- Running surface of a mecanum wheel's roller. Nine rollers must together roll like one wheel of 40 mm radius.
- Each roller's middle is 32.5 mm from the axle, and its own axis lies at 45 degrees to it.
- It is fixed for good on a nylon core 7.5 mm across. At the core's middle is a 9.4 mm ring, 2.4 mm wide at its top with 45 degree flanks. Collars 8.4 mm across run from 15.1 to 15.9 mm either side of the middle. Beyond them the core narrows to 6.4 mm and ends in 9.4 mm flanges, from 16.9 to 17.7 mm either side of the middle. It turns on a 2.5 mm steel pin.
- Carries up to 9 N, with grip on smooth classroom floors and no ticking.
- 108,000 a year.

Roundness sets the profile. At the middle the diameter must be 2 x (40 - 32.5) = 15 mm. Toward the ends the slanted axis moves away from the axle, so the barrel thins to 11.7 mm along one arc. The tread is 31 mm long and ends halfway across the core's collars. With nine rollers the handover comes 20 degrees from each roller's middle, and there the wheel dips by only about 0.05 mm.

TPU grips smooth floors and can be injected straight over the core, which does away with gluing. It closes round the middle ring and the inner half of each collar, so it is held by shape as well as by bond. Over the plain core the wall runs from nearly 3.75 mm to about 2.2 mm.

The mould line round the middle would tick on a hard floor, so it lies in a groove 0.2 mm wide and 0.06 mm deep. The core's 9.4 mm flanges can't pass through a hole that shuts on the 8.4 mm collars, so at each end the mould needs split jaws that close on the collar from the sides. The end edges are rounded by 0.5 mm.

CAD program (CadQuery, mm):

```python
"""Roller tread. The barrel's arc keeps the wheel round while one roller hands over to the next."""

import math

import cadquery as cq

wheel_r = 40
roller_circle = 32.5
roller_d = 2 * (wheel_r - roller_circle)
tread_l, tread_end_d, tread_round = 31, 11.7, 0.5
seam_w, seam_h = 0.2, 0.06  # the hairline round the tread's middle is sunk, so that it doesn't tick on the floor
core_l = 35.4
core_d, core_key_w = 7.5, 2.4
collar_d, collar_t = 8.4, 0.4
core_neck_d = 6.4
flange_d, flange_t = 9.4, 0.8
thrust_d, flange_fall = 5, 0.2  # the flange bears only near the pin


def turned(*points):
    """A solid of revolution about z, from (radius, z) points."""
    return cq.Workplane("XZ").polyline(points).close().revolve(360, (0, 0, 0), (0, 1, 0))


def core_profile():
    """Radius and z along the core's skin: flange, neck, collar, and a key ring under the middle of the tread."""
    end, tread = core_l / 2, tread_l / 2
    half = [(flange_d / 2, core_key_w / 2), (core_d / 2, core_key_w / 2 + flange_d / 2 - core_d / 2), (core_d / 2, tread - collar_t), (collar_d / 2, tread - collar_t),
            (collar_d / 2, tread + collar_t), (core_neck_d / 2, tread + collar_t), (core_neck_d / 2, end - flange_t), (flange_d / 2, end - flange_t),
            (flange_d / 2, end - flange_fall), (thrust_d / 2, end)]
    return [(r, -z) for r, z in reversed(half)] + half


end = tread_l / 2

# the barrel's arc runs parallel to the axis at the seam
barrel_fall, barrel_l = (roller_d - tread_end_d) / 2, end - seam_w / 2
barrel_r = (barrel_fall**2 + barrel_l**2) / (2 * barrel_fall)
barrel_x = roller_d / 2 - barrel_r

# the round at each end touches the barrel at this angle
angle = math.asin((barrel_l - tread_round) / (barrel_r - tread_round))
round_x = barrel_x + (barrel_r - tread_round) * math.cos(angle)
round_z = end - tread_round
round_mid = (angle + math.pi / 2) / 2

mid_x, mid_z = barrel_x + barrel_r * math.cos(angle / 2), seam_w / 2 + barrel_r * math.sin(angle / 2)
touch_x, touch_z = round_x + tread_round * math.cos(angle), round_z + tread_round * math.sin(angle)
corner_x, corner_z = round_x + tread_round * math.cos(round_mid), round_z + tread_round * math.sin(round_mid)

tread = (
    cq.Workplane("XZ")
    .moveTo(0, -end)
    .lineTo(round_x, -end)
    .threePointArc((corner_x, -corner_z), (touch_x, -touch_z))
    .threePointArc((mid_x, -mid_z), (roller_d / 2, -seam_w / 2))
    .lineTo(roller_d / 2 - seam_h, 0)
    .lineTo(roller_d / 2, seam_w / 2)
    .threePointArc((mid_x, mid_z), (touch_x, touch_z))
    .threePointArc((corner_x, corner_z), (round_x, end))
    .lineTo(0, end)
    .close()
    .revolve(360, (0, 0, 0), (0, 1, 0))
    .cut(turned((0, -core_l / 2), *core_profile(), (0, core_l / 2)))
)

result = tread
```
